Behind the main brush of an outdoor sweeper, dust and small litter must not escape under the frame. A flexible curtain closes that gap.

- It hangs on the front face of an upright steel plate whose lower edge is 90 mm above the ground, between side plates 660 mm apart.
- Four M5 threads in the plate lie 102 mm above the ground, at 97 and 290 mm either side of the middle. A steel strip, 20 mm high, clamps the curtain from 92 to 112 mm.
- The brush turns about 13 mm ahead of the fixings.
- It must not drag on flat paving, and has to give way to stones and kerb edges and spring back.
- Wet grit, sun and frost; it will be replaced as it wears.
- 200 a year.

A curtain that is knocked all day should be cheap and quick to change, so this is a plain strip of 4 mm natural rubber, cut on a steel-rule die. Natural rubber stands abrasion and tearing well; sun and ozone age it, which is acceptable in a wear part.

It is 640 mm long and leaves 10 mm to each side plate, so it can swing without rubbing. It reaches from 112 mm, level with the top of the clamp strip, down to 5 mm above the ground. That leaves 87 mm free below the clamp to bend over a stone. Four 5.5 mm holes lie 10 mm under the top edge; the strip, not the holes, carries the pull. The corners are rounded to 2 mm.

CAD program (CadQuery, mm):

```python
"""Rear skirt."""

import cadquery as cq

SKIRT_T = 4
SKIRT_HEM = 5
SKIRT_TOP = 112
SKIRT_SCREW_Z = 102
CROSS_SKIRT_L = 640

length = CROSS_SKIRT_L
low = SKIRT_HEM
t = SKIRT_T

result = (
    cq.Workplane("XY", origin=(0, low, 0))
    .box(length, SKIRT_TOP - low, t, centered=(True, False, False))
    .edges("|Z")
    .fillet(2)
    .faces(">Z")
    .workplane(origin=(0, SKIRT_SCREW_Z, 0))
    .rarray((length - 60) / 3, 1, 4, 1)
    .hole(5.5)
)
```
